Four feet stand between a bench-top vacuum pump and the bench, to keep it from sliding and to soften its hum.
- Each carries a quarter of 9.5 kg, about 23 N.
- Fixed in a 4 mm hole in 3 mm aluminium sheet, from below, by hand and without tools or glue.
- The hole's centre is 6.5 mm from the sheet's edge; the pad must not stick out past it.
- The sheet's underside stands 4 mm above the bench.
- 12 mm is free above the sheet.
- Room temperature up to 40 °C; drops of oil or cleaner may reach it.
- 20,000 a year.

Nitrile rubber grips the bench and stands oil. Moulded in one piece, the foot holds itself: a 4 mm stem fills the hole over the sheet's 3 mm, and a 5.5 mm barb above it catches 0.75 mm all round. The barb tapers to 2.5 mm, so it starts easily in the hole, and ends in a short tip. In all it stands 4.5 mm above the sheet.

The pad is 4 mm high, 10 mm across at the bench and 11.5 mm at the sheet. That stays 0.75 mm inside the edge, and the taper lets it leave the mould. The load presses with 23 / 78.5 = 0.3 N/mm². The mould parts on top of the pad, and the barb is small enough to strip out of a plain cavity.

The part in build123d (millimetres):

```python
"""Foot."""

from build123d import *

BASE_T = 3
FOOT_H = 4


def turned(outline, mode=Mode.ADD):
    with BuildSketch(Plane.XZ) as half:
        Polygon(*[(d / 2, z) for d, z in outline], align=None)
    revolve(half.sketch, Axis.Z, mode=mode)


with BuildPart() as foot:
    turned([(0, -FOOT_H), (10, -FOOT_H), (11.5, 0), (4, 0), (4, BASE_T), (5.5, BASE_T), (5.5, BASE_T + 0.5),
            (2.5, BASE_T + 2.5), (2.2, BASE_T + 4.5), (0, BASE_T + 4.5)])

result = foot.part
```
